- Job: tyre of a crawler's middle wheel. On a flat floor it hangs free; on a crest it must touch before the belly does, and drive.
- Rim, measured from the wheel's inner face: radius 28.5 mm from 0 to 2 mm, then 26 mm from 2 to 15 mm. The tyre is bonded to it.
- Heights: the floor lies 52 mm below the axle and the belly 31 mm. Reach at least 5 mm below the belly, and stay at least 10 mm off a flat floor.
- Neighbours: tyres of 52 mm radius turn 100 mm ahead and behind, from 13 mm outward.
- Load: up to 88 N if the crawler tips on to one wheel; 4 N m of drive at most.
- Surface: dusty laminate, with sharp adhesive ridges.
- Quantity: 100 a year.

The heights allow a radius between 36 and 42 mm. 38.5 mm puts the tread 7.5 mm below the belly and 13.5 mm off the floor, and leaves at least 9.5 mm to the neighbouring tyres.

Natural rubber grips and resists tearing on ridges. The tyre is pressed in a two-part mould that parts round the crown. The inner shoulder is rounded and the outer side tapers to 29 mm radius, so both halves draw. Twelve cross grooves, 2.6 mm wide and about 2.2 mm deep, give edges that catch on a ridge.

The bore follows the rim's step with 0.05 mm for glue. Drive puts 4 / 0.026 = 154 N on the bond; over 2π × 26 × 13 = 2,120 mm² that is only 0.07 MPa.

The model, in CadQuery:

```python
"""Middle tyre."""

import cadquery as cq

GROOVE_W = 2.6
GROOVE_DEEP = 2.2
MID_W = 15
MID_RIM_R = 26
MID_TYRE_R = 38.5
MID_GROOVES = 12
MID_TREAD = [(35.5, 0), (37.7, 1), (MID_TYRE_R, 3), (MID_TYRE_R, 6), (35.5, 11), (29, MID_W)]
MID_SEAT = [(28.5, 0), (28.5, 2), (MID_RIM_R, 2), (MID_RIM_R, MID_W)]
BOND = 0.05  # glue line


def tread_section(tread, seat, sunk=0):
    """Half section of a tyre: round inner shoulder, flat crown, tapered outer side. sunk gives the floor of its grooves."""
    p = [(r - sunk, z - sunk * (k > 3) / 2) for k, (r, z) in enumerate(tread)]
    inside = [(r + BOND, z) for r, z in seat] if not sunk else [(tread[0][0] + 20, 0), (tread[0][0] + 20, tread[-1][1] + 5), (p[-1][0], tread[-1][1] + 5)]
    return (
        cq.Workplane("XZ")
        .moveTo(*p[0])
        .threePointArc(p[1], p[2])
        .lineTo(*p[3])
        .threePointArc(p[4], p[5])
        .polyline(inside[::-1], includeCurrent=True)
        .close()
    )


tread = MID_TREAD
seat = MID_SEAT
count = MID_GROOVES

slots = (
    cq.Workplane("XY")
    .workplane(offset=-1)
    .polarArray(tread[-1][0] - 1 + 10, 0, 360, count)
    .slot2D(20, GROOVE_W)
    .extrude(tread[-1][1] + 2)
)
grooves = tread_section(tread, seat, GROOVE_DEEP).revolve(360, (0, 0), (0, 1)).intersect(slots)
tyre = tread_section(tread, seat).revolve(360, (0, 0), (0, 1)).cut(grooves)

result = tyre
```
